Inside a tug's steering head a potentiometer reads the throttle and a microswitch confirms neutral. One part must carry both, so that they can be wired and fitted as a unit. The throttle shaft runs across the head, 47 mm above its floor; measure from the shaft and the head's centre line. The potentiometer's axis lies 32.2 mm straight below the shaft, set by a gear pair of module 1; its mounting face is 39 mm to the left, with a 9.5 mm bush and a 3 mm locating tab 10.5 mm behind. The switch, 27.8 x 15.9 mm, stands upright, centred 39 mm ahead of the shaft and 13 below, its face 40 mm to the right. Its two M3 screws are 22.2 mm apart in height and 10.3 fore and aft, the lower one behind. Its roller rides on the shaft's collar, which is 48 mm in diameter and starts 39.8 mm to the right. The switch must be adjustable by 1.5 mm fore and aft. The floor has M4 threads at ±12, 26 ahead; a cable opening starts 58 ahead. Forces are a few newtons. 1,000 a year.

Both units face sideways and stand at opposite ends, so the natural shape is a floor plate with a wall at each end. I cut it by laser from 2 mm S235, bend it twice and zinc-plate it.

The left wall is 34 mm wide, with a 9.6 mm hole for the potentiometer's bush and a 3.1 mm one for its tab. The right wall is 24 mm wide and 51 mm high, and takes clinch nuts for the switch, so its screws go in from one side. Its rear edge clears the collar by 2.8 mm, and by 1.3 at the rearmost setting.

Bends vary more than the gears allow, so the walls' holes are drilled after bending, measured from the foot.

Two slots in the floor set the switch. They move the potentiometer too, but it lies straight below the shaft: 1.5 mm of shift lengthens the 32.2 mm centre distance by only 0.035. It also rolls the pinion round the throttle gear by 9.5 degrees, so the controller is taught neutral after the switch is set, and again whenever the bracket is moved.

The floor plate ends 51 mm ahead of the shaft, clear of the cable opening.

The part in build123d (millimetres):

```python
"""Sender bracket. Carries potentiometer and neutral switch, and is fitted with both on it; its slots set the switch to the collar.

Drawn where it stands in the tug: x to the right from the head's centre line, y ahead, z up.
The throttle shaft lies at y = -192, z = 1055, and the top of the head's floor at z = 1008.
"""

from build123d import *

def pair(size, middle=0):
    return (middle - size, middle + size)


THIN = 2
SHEET = 3
PLATE = 6
BEND_RADIUS = {THIN: 2, SHEET: 3, PLATE: 8}
CLEAR = {3: 3.4, 4: 4.5, 5: 5.5, 6: 6.6, 8: 9, 10: 11}
HEAD_Z = 1005
BAR_AT = (-192, 1055)
THROTTLE_M = 1
THROTTLE_TEETH = 46
POT_TEETH = 18
MESH_PLAY = 0.2
POT_X = -39
POT_BUSH_D = 9.5
POT_TAB = (10.5, 3)
POT_Z = BAR_AT[1] - THROTTLE_M * (THROTTLE_TEETH + POT_TEETH) / 2 - MESH_PLAY
COLLAR_D = 48
NOTCH_R, NOTCH_DEEP = 8, 1.8  # the neutral switch's notch
NOTCH_AT = COLLAR_D / 2 - NOTCH_DEEP + NOTCH_R
MICRO_HOLES = [(-11.1, 5.15), (11.1, -5.15)]
MICRO_HINGE = (-11.5, 8.2)
MICRO_ROLLER = (25, 3.6)
MICRO_ROLLER_D = 4.8
MICRO_REST = 5.5
MICRO_TIP = Vector(MICRO_HINGE) + Vector(MICRO_ROLLER).rotate(Axis.Z, MICRO_REST)
MICRO_AT = (40, BAR_AT[0] + NOTCH_AT - NOTCH_R + MICRO_ROLLER_D / 2 + MICRO_TIP.Y, BAR_AT[1] - MICRO_TIP.X)
MICRO_SCREWS = [(MICRO_AT[1] - v, MICRO_AT[2] + u) for u, v in MICRO_HOLES]
SENDER_SCREWS, SENDER_SETTING, CLINCH_D = [(x, -166) for x in pair(12)], 3, 4.2
UP = (Align.CENTER, Align.CENTER, Align.MIN)


def outline(corners, plane=Plane.XY):
    """A sketch through corners (x, y); (x, y, r) is rounded."""
    with BuildSketch(plane) as sketch:
        Polygon(*[c[:2] for c in corners], align=None)
        for x, y, radius in (c for c in corners if len(c) == 3):
            fillet(sketch.vertices().sort_by_distance((x, y, 0))[0], radius)
    return sketch.sketch


def plate(corners, thickness, plane=Plane.XY, mode=Mode.ADD):
    extrude(outline(corners, plane), thickness, dir=plane.z_dir, mode=mode)


def pegs(points, diameter, length, plane=Plane.XY, mode=Mode.ADD):
    with Locations(*[plane.location * Location(p) for p in points]):
        Cylinder(diameter / 2, length, align=UP, mode=mode)


def holes(points, diameter, depth, plane=Plane.XY):
    pegs(points, diameter, depth, plane, Mode.SUBTRACT)


def flat(points):
    return Face(Wire.make_polygon(points))


def flange(plane, a, b, thickness, angle, corners):
    """Folds a flange on the edge a-b of a plate (metal to its left); a positive angle folds up.
    Its corners are measured from the middle of that edge, with y outward."""
    a, b = plane.from_local_coords(a), plane.from_local_coords(b)
    along, through, radius = (b - a).normalized(), plane.z_dir * thickness, BEND_RADIUS[thickness]
    axis = Axis(a + plane.z_dir * (thickness + radius), -along) if angle > 0 else Axis(a - plane.z_dir * radius, along)
    revolve(flat([a, b, b + through, a + through]), axis, abs(angle))
    middle, edge, face = (Vector(Vertex(p).rotate(axis, abs(angle))) for p in ((a + b) / 2, a, (a + b) / 2 + through))
    plate(corners, thickness, Plane(middle, edge - middle, face - middle))


turn, floor = BEND_RADIUS[THIN] + THIN, Plane.XY.offset(HEAD_Z + SHEET)
left, right, (y0, y1), (y2, y3) = POT_X - THIN + turn, MICRO_AT[0] - turn, pair(17, BAR_AT[0]), pair(12, MICRO_AT[1])
wall = lambda half, top: [(half, 0), (half, top - HEAD_Z - SHEET - turn, 4), (-half, top - HEAD_Z - SHEET - turn, 4), (-half, 0)]
pot_wall = Plane.YZ.offset(POT_X - THIN)
with BuildPart() as bracket:
    plate([(left, y0), (right - 12, y0, 6), (right - 12, y2, 3), (right, y2), (right, y3), (left + 12, y3, 6), (left + 12, y1, 3), (left, y1)], THIN, floor)
    flange(floor, (left, y1), (left, y0), THIN, 90, wall((y1 - y0) / 2, POT_Z + 12))
    flange(floor, (right, y2), (right, y3), THIN, 90, wall((y3 - y2) / 2, MICRO_AT[2] + 17))
    holes([(BAR_AT[0], POT_Z)], POT_BUSH_D + 0.1, THIN, pot_wall)
    holes([(BAR_AT[0] - POT_TAB[0], POT_Z)], POT_TAB[1] + 0.1, THIN, pot_wall)
    holes(MICRO_SCREWS, CLINCH_D, THIN, Plane.YZ.offset(MICRO_AT[0] - THIN))
    with BuildSketch(floor), Locations(*SENDER_SCREWS):
        SlotCenterToCenter(SENDER_SETTING, CLEAR[4], rotation=90)
    extrude(amount=THIN, mode=Mode.SUBTRACT)

result = bracket.part
```
